- Keeps rain and dust out of a drone's electronics bay, where a removable plastic canopy meets the lower shell.
- The rim is an eight-sided outline, symmetrical about both axes. From its centre the corners lie at (±81, ±276) and (±211, ±146) mm.
- The lower shell's wall is 2.1 mm thick at the rim, measured inward from that outline. The canopy's edge, measured the same way, is 2.45 mm wide along the sides (x = ±211), 2.63 mm on the diagonals and 3.26 mm at the two ends (y = ±276), where its wall leans inward most.
- With the canopy screwed down, 2 mm remains between the two edges.
- A metal deck begins 4.2 mm inside the outline and stands higher than the gap; the seal must not ride on it.
- The canopy comes off for service, and is light and flexible, so it can't press hard.
- 100 a year.

A thin plastic canopy can't squeeze solid rubber evenly along a rim this long, so I use soft closed-cell foam, which also takes up hardly any water. A thickness of 3 mm in the 2 mm gap gives a squeeze of one third.

The ring follows the outline and is 3.5 mm wide. Along the straight runs that covers the canopy's edge, with about 1 mm to spare at the sides but only about 0.2 mm at the two ends, and it stays 0.7 mm clear of the deck. The outer corners are rounded to 4 mm and the inner ones to 2 mm.

It is laser-cut from sheet as one closed ring, 422 x 552 mm, so there is no butt joint to leak. At 100 a year a cutting die isn't needed. One face is glued to the lower shell, so the gasket stays in place when the canopy is lifted.

CAD program (CadQuery, mm):

```python
"""Canopy gasket."""

import cadquery as cq

NOSE, CORNER = (81, -276, 0), (211, -146, 0)
SHELL_R = 4
SEAL_W = 3.5
SEAL_T = 3


def aft(p):
    return p[0], -p[1], p[2]


def port(p):
    return -p[0], p[1], p[2]


def rim(inset, radius):
    """The fuselage's plan, so far inside its rim."""
    half = [NOSE, CORNER, aft(CORNER), aft(NOSE)]
    plan = cq.Workplane("XY").polyline(half + [port(p) for p in half[::-1]]).close()
    if inset:
        plan = plan.offset2D(-inset, "intersection")
    return plan.extrude(SEAL_T).edges("|Z").fillet(radius)


result = rim(0, SHELL_R).cut(rim(SEAL_W, 2))
```
